We need the rear end wall of a robot's welded hull. Datum: centreline and ground, in mm; x is positive to the right, looking rearward from inside.

The side plates' inner faces stand at x ±216. The belly pan's 4 mm edge comes up to z 145, flush with the outer face. The deck's gasket lies at z 248.4, with M5 screws at x ±48 and ±145.

Through the wall go a 24 mm camera at (0, 207), its bezel on three M3 on a 38 mm circle; a 20 mm charge socket at (120, 215); a 19 mm key switch at (−120, 215); and a 12 mm vent at (60, 215). Inside, a regulator that sheds 300 W sits on four M4 at x −115 ± 76, z 172 ± 15. An M8 tow eye at (0, 165) pulls straight back with 950 N.

Expect rain and hosing. 60 a year.

The wall has to weld to its neighbours, seal along its top edge and hold threads. I cut it from 5052 plate by laser, 432 × 103.4 mm, because this alloy welds well and 60 a year justify no tool. Welding pulls the top edge out of true, so the blank gets 1 mm more there, and the rim is faced to z 248.4 once the hull is welded; its M5 holes are drilled and tapped after that. The model shows the finished wall and still lacks that extra 1 mm for the blank.

The top edge sets the thickness. M5 threads 14 mm deep need metal on both sides, and 10 mm leaves 2.5 mm each. The same 10 mm gives the tow eye's M8 thread its length: even on half the flank area, 950 / (π × 6.65 × 5) is about 9 MPa.

The camera hole is 24.6 mm, and the panel fittings get holes of 20.3, 19.3 and 12.3 mm. Nominal holes would leave the fittings' threads no play for the laser's tolerance or for paint, so each is 0.3 mm wider. The fixing holes for bezel and regulator are tapped through the plate.

On the side away from the regulator I rout a pocket of 172 × 36 mm from inside, down to a 3 mm web, which saves about 115 g. Behind the regulator the plate keeps its full thickness to spread the heat.

The part in CadQuery (millimetres):

```python
"""Rear wall, drawn flat: x is the hull's x, y the height above ground, and z runs inward from the outer face."""

import cadquery as cq

PITCH = {3: 0.5, 4: 0.7, 5: 0.8, 6: 1, 8: 1.25, 12: 1.75}
HULL_X, WALL = 226, 10
INNER_X = HULL_X - WALL
GASKET_GAP = 1.6
DECK_T = 6
DECK_Z = 256
RIM_Z = DECK_Z - DECK_T - GASKET_GAP
REAR_WALL_Z = 145
SIDE_WEB = 3
REAR_POCKET = ((28, 200), (160, 196))
RIM_SCREWS_X = (-145, -48, 48, 145)
TOW_EYE_Z = 165
CAMERA_Z = 207
CAMERA_D = 24
BEZEL_PCD = 38
REAR_FITTINGS = {"Charge socket": (120, 215, 20.3), "Main switch": (-120, 215, 19.3), "Vent": (60, 215, 12.3)}  # x, z, hole with 0.3 of play round the thread
SHUNT_LENGTH, SHUNT_WIDTH = 140, 46  # a cased module with a foot at each corner
SHUNT_AT = (-115, 172)


def block(xs, ys, zs):
    return cq.Workplane("XY", origin=(xs[0], ys[0], zs[0])).box(
        xs[1] - xs[0], ys[1] - ys[0], zs[1] - zs[0], centered=False
    )


def blind_thread(size, depth):
    """A tapped hole with the tap drill's run-on and point."""
    core, floor = size - PITCH[size], depth + 2 * PITCH[size]
    return (
        cq.Workplane("XY")
        .polyline([
            (0, 0),
            (size / 2, 0),
            (size / 2, -depth),
            (core / 2, -depth),
            (core / 2, -floor),
            (0, -floor - 0.3 * core),
        ])
        .close()
        .revolve(360, (0, 0, 0), (0, 1, 0))
    )


wall = block((-INNER_X, INNER_X), (REAR_WALL_Z, RIM_Z), (0, WALL))

# camera mount
wall = (
    wall.faces(">Z").workplane(origin=(0, CAMERA_Z, 0))
    .hole(CAMERA_D + 0.6)
    .polarArray(BEZEL_PCD / 2, 90, 360, 3)
    .hole(3)
)

for x, z, diameter in REAR_FITTINGS.values():
    wall = wall.faces(">Z").workplane(origin=(x, z, 0)).hole(diameter)

wall = wall.faces(">Z").workplane(origin=(0, TOW_EYE_Z, 0)).hole(8)
wall = (
    wall.faces(">Z").workplane(origin=(*SHUNT_AT, 0))
    .rarray(SHUNT_LENGTH + 12, SHUNT_WIDTH - 16, 2, 2)
    .hole(4)
)

rim_thread = blind_thread(5, 14)
for x in RIM_SCREWS_X:
    wall = wall.cut(rim_thread.translate((x, RIM_Z, WALL / 2)))

wall = wall.cut(block(*REAR_POCKET, (SIDE_WEB, WALL)).edges("|Z").fillet(10))

result = wall
```
